- Carries the flight controller over an opening in a drone's upper hub plate. It comes off to give access to the power terminals below.
- Datum: the middle of the opening, on the plate's top.
- The opening is 76 mm along x and 72 mm along y. The plate has M3 nuts at (±43, ±31).
- The controller measures 80 x 50 mm and weighs 75 g. It stands on a 74 x 44 mm damping pad that is glued down.
- Free space: from x = -67 to 49, where cable openings begin, and from y = -43 to 38, where other electronics stand.
- It sits under a closed cover, in engine and rotor vibration.
- 100 a year.

This is a flat lid that must give the controller's pad a firm, level face. A plain plate does that with no bends: 2 mm 6061, laser-cut and anodised black, weighing 38 g.

At 96 mm long it overlaps the opening by 10 mm at each end, and the four screws go into those strips. Across, the electronics start only 2 mm beyond the opening's edge. The tray is therefore 74 mm wide, which covers the opening by 1 mm a side and leaves 1 mm free.

The holes are 3.4 mm for M3, each 5 mm in from the end. Four screws free the tray with the controller still on it, so the pad never has to be unglued to reach the terminals.

The part in build123d (millimetres):

```python
"""Flight tray."""

import math
from build123d import *

CLEAR = {3: 3.4, 4: 4.5, 5: 5.5, 6: 6.6}                 # clearance holes
HATCH_COVER = (96, 74, 2)
HATCH_SCREWS = [(x, y) for x in (-43, 43) for y in (-31, 31)]
CUT = Mode.SUBTRACT


def shifted(corners, by, closed):
    """Corners (x, y, radius) moved to their left by so much; the radii stay concentric."""
    out, n = [], len(corners)
    for k, (x, y, r) in enumerate(corners):
        here = Vector(x, y)
        ahead = Vector(*corners[(k + 1) % n][:2]) - here if closed or k < n - 1 else here - Vector(*corners[k - 1][:2])
        behind = here - Vector(*corners[k - 1][:2]) if closed or k else ahead
        a, b = behind.normalized(), ahead.normalized()
        p = here + Vector(-a.Y - b.Y, a.X + b.X) * (by / (1 + a.dot(b)))
        out.append((p.X, p.Y, r and max(r - math.copysign(1, a.cross(b).Z) * by, 0.5)))
    return out


def turn(before, here, after, r):
    """Start, middle and end of the arc that rounds a corner."""
    a, b = (here - before).normalized(), (after - here).normalized()
    half = math.radians(a.get_angle(b)) / 2
    return here - a * r * math.tan(half), here + (b - a).normalized() * (r / math.cos(half) - r), here + b * r * math.tan(half)


def chain(points, radii, closed):
    """Lines and arcs through the points."""
    n = len(points)
    arcs = [turn(points[k - 1], p, points[(k + 1) % n], r) if r else (p, p, p) for k, (p, r) in enumerate(zip(points, radii))]
    edges = []
    for k, arc in enumerate(arcs):
        if radii[k]:
            edges.append(Edge.make_three_point_arc(*arc))
        if (closed or k < n - 1) and (arcs[(k + 1) % n][0] - arc[2]).length > 1e-6:
            edges.append(Edge.make_line(arc[2], arcs[(k + 1) % n][0]))
    return Wire(edges)


def outline(corners, inset=0):
    """A face from anticlockwise corners (x, y) or (x, y, radius)."""
    corners = shifted([(*c, 0)[:3] for c in corners], inset, True)
    return Face(chain([Vector(x, y) for x, y, _ in corners], [r for *_, r in corners], True))


def oblong(x, y, r):
    return outline([(x[0], y[0], r), (x[1], y[0], r), (x[1], y[1], r), (x[0], y[1], r)])


def centred(length, width, r):
    return oblong((-length / 2, length / 2), (-width / 2, width / 2), r)


with BuildPart() as p:
    with BuildSketch():
        add(centred(*HATCH_COVER[:2], 5))
        with Locations(HATCH_SCREWS):
            Circle(CLEAR[3] / 2, mode=CUT)
    extrude(amount=HATCH_COVER[2])

result = p.part
```
